Please close the underside of an air gripper's cylinder. The gripper stands on this piece, so nothing may project below it. Zero is the centre of its lower face, z up, in mm.

The housing above is 44x28 with R1 corners, underside at z 3.1. Its cylinder entry is 21 wide, with a mouth tapering from 21.8 to 21 by z 4.3; air enters from z 6.2 up. It has M2.5 threads at (±16,±5) and 3x1 O-rings round air passages at x ±14. The piston's hub, 9.5 wide, must stop at z 2.4, and its 17 mm rim comes down to z 6.6.

The customer's plate sends M4 screws through at 35x22, 3 mm pins at x ±19 and, if wanted, air at x ±14. Switch slots, 4.2 wide with 3 mm mouths, run out at (±6.25,±12).

Pressure pushes down with 277 N at 8 bar, and the piston lands with 229 N. 1,500 a year.

A plate with a spigot does it, milled from flat 7075-T6 bar in two set-ups and anodised. The plate fills the 3.1 mm under the housing. The spigot is 20.92 mm wide, 0.08 mm under its entry, and rises to 6.3 mm, 0.3 mm short of the piston's rim.

Its O-ring groove runs from 4.3 to 5.6 mm, above the entry's taper and below the air feed. The ring, 1 mm thick, is squeezed into 0.8 mm.

A well of 10.5 mm diameter goes down to z 2.4 and stops the hub, which leaves 2.4 mm of floor. Four countersunk M2.5 screws hold the cap, each loaded with 277 / 4 = 69 N, and their heads lie 0.1 mm inside the lower face.

The air holes are sized for M3 threads, so set screws can close them. Holes for the customer's screws and pins have clearance, because the housing locates those. The pattern is symmetrical, so the cap fits either way round.

CAD program (CadQuery, mm):

```python
"""Cap."""

import cadquery as cq

EDGE = 0.2  # broken edges
LEAD = 0.3  # lead-in of holes and shaft ends
SEAL_LEAD, SEAL_TAPER = 0.4, 3  # ISO 3601-2 lead-in for an O-ring: its depth, and its length to that depth
CLEAR = {2.5: 2.9, 3: 3.4, 4: 4.3}  # ISO 273 clearance holes
WIDTH = 28
BASE_L, BASE_R = 44, 1  # lower body and cap
MOUNT_X, MOUNT_Y = 35, 22  # the customer's M4 screws
MOUNT_M = 4
DOWEL_D = 3
BASE_DOWEL_X = 38
SWITCH_D, SWITCH_MOUTH, SWITCH_SUNK = 4.2, 3, 2  # the 4 mm C-slot
SWITCH_X = 12.5
ENTRY_D = 21
CAP_T, SPIGOT_H, SPIGOT_PLAY = 3.1, 3.2, 0.08
WELL_D = 10.5  # the well's floor is the lower stop
SCREW_M = 2.5  # cap screws
CAP_SCREW_X = 32
CAP_SCREW_Y = 10
CAP_SINK_D = 5.8
STATIC_DEPTH, STATIC_W = 0.8, 1.3
BASE_PORT_M, BASE_PORT_X = 3, 28
PISTON_Z = 6.6  # above the base when closed
HUB_H = 4.2
SWITCH_Y = WIDTH / 2 - SWITCH_SUNK
SEAL_LEAD_L = SEAL_TAPER * SEAL_LEAD
CAP_H = CAP_T + SPIGOT_H
CAP_GROOVE_Z = CAP_T + SEAL_LEAD_L
SPIGOT_D = ENTRY_D - SPIGOT_PLAY
WELL_Z = PISTON_Z - HUB_H


def pair(pitch, v=0):
    return [(-pitch / 2, v), (pitch / 2, v)]


def four(pitch_x, pitch_y):
    return pair(pitch_x, -pitch_y / 2) + pair(pitch_x, pitch_y / 2)[::-1]


MOUNTS = four(MOUNT_X, MOUNT_Y)
CAP_SCREWS = four(CAP_SCREW_X, CAP_SCREW_Y)
SWITCHES = four(SWITCH_X, 2 * SWITCH_Y)


def ring_groove(root_d, z, width):
    """The room of an outside groove in a piece that fits the bore or its entry."""
    return cq.Workplane("XY", origin=(0, 0, z)).circle(ENTRY_D / 2).circle(root_d / 2).extrude(width)


cap = (
    cq.Workplane("XY")
    .box(BASE_L, WIDTH, CAP_T, centered=(True, True, False))
    .edges("|Z")
    .fillet(BASE_R)
    .faces("<Z")
    .edges()
    .chamfer(EDGE)
)

# Spigot with its seal groove, and the well that stops the piston's hub
cap = (
    cap.faces(">Z")
    .workplane(origin=(0, 0, 0))
    .circle(SPIGOT_D / 2)
    .extrude(SPIGOT_H)
    .faces(">Z")
    .workplane(origin=(0, 0, 0))
    .hole(WELL_D, CAP_H - WELL_Z)
    .faces(">Z")
    .edges()
    .chamfer(LEAD)
    .cut(ring_groove(ENTRY_D - 2 * STATIC_DEPTH, CAP_GROOVE_Z, STATIC_W))
)

cap = (
    cap.faces("<Z")
    .workplane(origin=(0, 0, 0))
    .pushPoints(CAP_SCREWS)
    .cskHole(CLEAR[SCREW_M], CAP_SINK_D, 90)
    .pushPoints(MOUNTS)
    .hole(CLEAR[MOUNT_M])
    .pushPoints(pair(BASE_DOWEL_X))
    .hole(CLEAR[DOWEL_D])
    .pushPoints(pair(BASE_PORT_X))
    .hole(BASE_PORT_M)
)

# The switch slots run out through the cap, which fits either way round
slots = (
    cq.Workplane("XY")
    .pushPoints(SWITCHES)
    .circle(SWITCH_D / 2)
    .extrude(CAP_T)
    .pushPoints(four(SWITCH_X, WIDTH))
    .rect(SWITCH_MOUTH, 2 * SWITCH_SUNK)
    .extrude(CAP_T)
)

result = cap.cut(slots)
```
